- Two jobs in a hollow air piston: jam the pin holder's height setting, and stop 12 bar air from escaping down the hollow.
- Measure down from the piston hub's top. A smooth well, 14 mm across, goes 7 mm deep, its top 1.2 mm widened to 14.8 mm at the mouth to lead the seal in; below it runs an M12 x 1 thread.
- The holder sits in the same thread. Its top is a flat 5 mm face, 16.7 mm down at the middle setting and 1 mm higher or lower at the ends.
- Below that face is the holder's hexagon, 6.9 mm over its corners and 3 mm high. Only the top face may be pressed.
- The screw may never stand above the hub.
- Seal: O-ring 11.5 x 1.5, FKM.
- Tightened to 5 N m from above with a hex key; taken out for every pin setting.
- 1,500 needed yearly.

One screw does both jobs if its head is a plug. The head is 13.8 mm across and 4 mm high, with a groove 11.6 mm across at its bottom. In the 14 mm well this squeezes the 1.5 mm cord to 1.2 mm, or 20%.

The lower end is hollow, 7.5 mm across and 2.7 mm deep. It goes over the hexagon and presses only on the 5 mm face, with 0.3 mm left under its rim. From that face to the screw's top is 15.7 mm. So the top is level with the hub at the highest setting, and at the lowest the head is still 1 mm off the well's floor.

The 5 mm hex socket is blind; a through hole would let the air past the seal.

The screw is turned from 42CrMo4, broached, and hardened to 45 HRC, since socket and pressing face are loaded at every setting. A relief, 10.4 mm across, ends the thread under the head.

The model, in CadQuery:

```python
"""Lock screw. It stands on its hollow end at z = 0, head up; at the middle setting the hub's top is at z = 19.4."""

from math import cos, radians, tan
import cadquery as cq

SETTING = 1  # the pin's height is set by this much each way
EDGE = 0.3
FREE_PLAY = 0.2
KEY_PLAY = 0.05  # between a hexagon and its key
PILOT_OVER, CHIP_ROOM = 0.1, 1  # a broach's pilot hole is so much wider and deeper than the socket
POINT_ANGLE = 140  # of drilled holes
DISC_T = 2
PAD_H = 0.5
SHOULDER_Z = PAD_H + DISC_T
LOCK_GROOVE_D = 11.6
LOCK_GROOVE_W = 2.1
SOCKET_DEPTH = 11  # a recess in the housing round the piston's rod, not this screw's key socket
FLOOR_T = 8.5
FLOOR_Z = SOCKET_DEPTH + FLOOR_T
ROD_L = SHOULDER_Z + FLOOR_Z - PAD_H  # the piston's hollow rod, from its lower end up to the boss
BOSS_H = 1
PISTON_T = 11
HUB_H = 3.5
THREAD_D = 12
THREAD_LEAD = 0.7  # chamfer to under the thread's root
WELL_D = 14
UNDERSIDE_Z = ROD_L + BOSS_H
CROWN_Z = UNDERSIDE_Z + PISTON_T
PISTON_L = CROWN_Z + HUB_H
HOLDER_BODY_L = 16.3
HOLDER_HEAD_H = 3
HOLDER_L = HOLDER_BODY_L + HOLDER_HEAD_H
HOLDER_RECESS = SETTING  # behind the rod's end, at the middle of the setting range
LOCK_HOLLOW_D, LOCK_HOLLOW_DEPTH = 7.5, 2.7
LOCK_HEAD_D, LOCK_HEAD_H, LOCK_LAND = WELL_D - FREE_PLAY, 4, 0.8
LOCK_RELIEF_D, LOCK_RELIEF_W = 10.4, 1.5
LOCK_KEY, LOCK_KEY_DEPTH = 5, 5  # blind, so that the hollow rod stays shut
LOCK_Z = HOLDER_RECESS + HOLDER_L - LOCK_HOLLOW_DEPTH  # from the rod's end
LOCK_L = PISTON_L - SETTING - LOCK_Z  # at the highest setting its top is level with the hub
LOCK_THREAD_L = LOCK_L - LOCK_HEAD_H - LOCK_RELIEF_W
LOCK_GROOVE_Z = LOCK_L - LOCK_HEAD_H + LOCK_LAND


def ring(inner_d, outer_d, z, width):
    """A plain ring that stands on z: what a groove takes away."""
    return cq.Workplane("XY", origin=(0, 0, z)).circle(outer_d / 2).circle(inner_d / 2).extrude(width)


def point_length(d):
    """How far a drill's point runs ahead of its full diameter."""
    return d / 2 / tan(radians(POINT_ANGLE / 2))


def hexagon(key, top, depth):
    """A hexagon socket for that key, from top downward."""
    across_corners = (key + KEY_PLAY) / cos(radians(30))
    return cq.Workplane("XY", origin=(0, 0, top)).polygon(6, across_corners).extrude(-depth)


def pilot_d(key):
    """The drill that goes before the broach."""
    return key + PILOT_OVER


def key_socket(key, top, depth):
    """A broached socket: the pilot hole with its chip room, a lead-in and the hexagon."""
    pilot_r = pilot_d(key) / 2
    pilot_z = top - depth - CHIP_ROOM
    pilot = (
        cq.Workplane("XZ")
        .polyline([
            (0, top),
            (0, pilot_z - point_length(pilot_d(key))),
            (pilot_r, pilot_z),
            (pilot_r, top - EDGE),
            (pilot_r + EDGE, top),
        ])
        .close()
        .revolve(360, (0, 0), (0, 1))
    )
    return pilot.union(hexagon(key, top, depth))


head = (
    cq.Workplane("XY", origin=(0, 0, LOCK_L - LOCK_HEAD_H))
    .circle(LOCK_HEAD_D / 2)
    .extrude(LOCK_HEAD_H)
    .edges("%CIRCLE")
    .chamfer(EDGE)
)

screw = (
    cq.Workplane("XY")
    .circle(THREAD_D / 2)
    .extrude(LOCK_L)
    .edges("<Z")
    .chamfer(THREAD_LEAD)
    .union(head)
    .cut(ring(LOCK_RELIEF_D, THREAD_D, LOCK_THREAD_L, LOCK_RELIEF_W))
    .cut(ring(LOCK_GROOVE_D, WELL_D, LOCK_GROOVE_Z, LOCK_GROOVE_W))
    .cut(cq.Workplane("XY").circle(LOCK_HOLLOW_D / 2).extrude(LOCK_HOLLOW_DEPTH))
    .faces("<Z")
    .edges(cq.selectors.RadiusNthSelector(0))
    .chamfer(EDGE)
    .cut(key_socket(LOCK_KEY, LOCK_L, LOCK_KEY_DEPTH))
)

result = screw
```
